- Holds one end of a steel ballast bar inside a sealed skid pipe of an underwater vehicle. The bar must stay low in the pipe and must not rattle or shift, or the vehicle loses its trim.
- Pipe: 60.3 mm outside, 3.9 mm wall; some lengths run a little small inside.
- Bar: 22 mm round, 190 mm long, 0.57 kg, its axis 13 mm below the pipe's axis. One chock at each end.
- Worst static load: the skid stood on end, 5.6 N along the bar.
- Fitted by hand from the pipe's open ends, one 8 mm in and the other about 100 mm. Air must be able to pass.
- Dry once sealed, perhaps damp. Eight a year.

A plug that fills the pipe and has an off-centre socket fixes the bar's height with no other hardware. PETG printed with the socket upward needs no support.

The disc is 52.2 mm across, 0.3 mm under the nominal bore, and 14 mm long so that it cannot tip. The socket is 22.5 mm across and 10 mm deep. Its countersunk mouth forgives the bar 0.7 mm, but in a lying pipe the bar's free end rests on the wall, 2.25 mm low, and would catch on the deep chock. So the bar's designer is asked for a 2 mm chamfer at 45° on both ends: with the mouth that forgives 2.7 mm, and the bar finds the socket blind. The 4 mm floor behind takes the bar's end load. The bar has 0.5 mm of play across the socket and would rattle, so each socket is coated with epoxy before the bar goes in.

Opposite the socket is a 20 mm hole. A finger, or a stick at the deep end, goes in it to place the chock and turn it upright, and air passes through. A slit from there to the rim would let only the two arms beside the hole spring inward: the solid lower half would keep its 52.2 mm, 0.2 mm too wide for a 52 mm bore. So the rim is whole, and the chocks are printed to their own pipe. Its bore is measured and put into the program as PIPE_BORE, which keeps the disc 0.3 mm under it: 51.7 mm for a 52 mm bore. Epoxy then holds it in the pipe.

CAD program (build123d, mm):

```python
"""Ballast chock, as printed: Z is the pipe's axis, and -Y is down in the vehicle."""

from build123d import *

PIPE_BORE = 52.5  # nominal: before printing, put in the bore measured on the pipe
BALLAST_D = 22
BALLAST_DROP = 13
CHOCK_L, CHOCK_FLOOR, CHOCK_PLAY, BALLAST_PLAY = 14, 4, 0.3, 0.5  # epoxy fills both plays
EDGE = 0.5
STANDING = (Align.CENTER, Align.CENTER, Align.MIN)

with BuildPart() as chock:
    Cylinder((PIPE_BORE - CHOCK_PLAY) / 2, CHOCK_L, align=STANDING)
    chamfer(chock.edges().filter_by(GeomType.CIRCLE), EDGE)
    with Locations((0, -BALLAST_DROP, CHOCK_L)):
        CounterSinkHole((BALLAST_D + BALLAST_PLAY) / 2, BALLAST_D / 2 + 0.7, CHOCK_L - CHOCK_FLOOR, 90)
    with Locations((0, BALLAST_DROP, 0)):
        Hole(10)  # for a finger, and to let the air by

result = chock.part
```
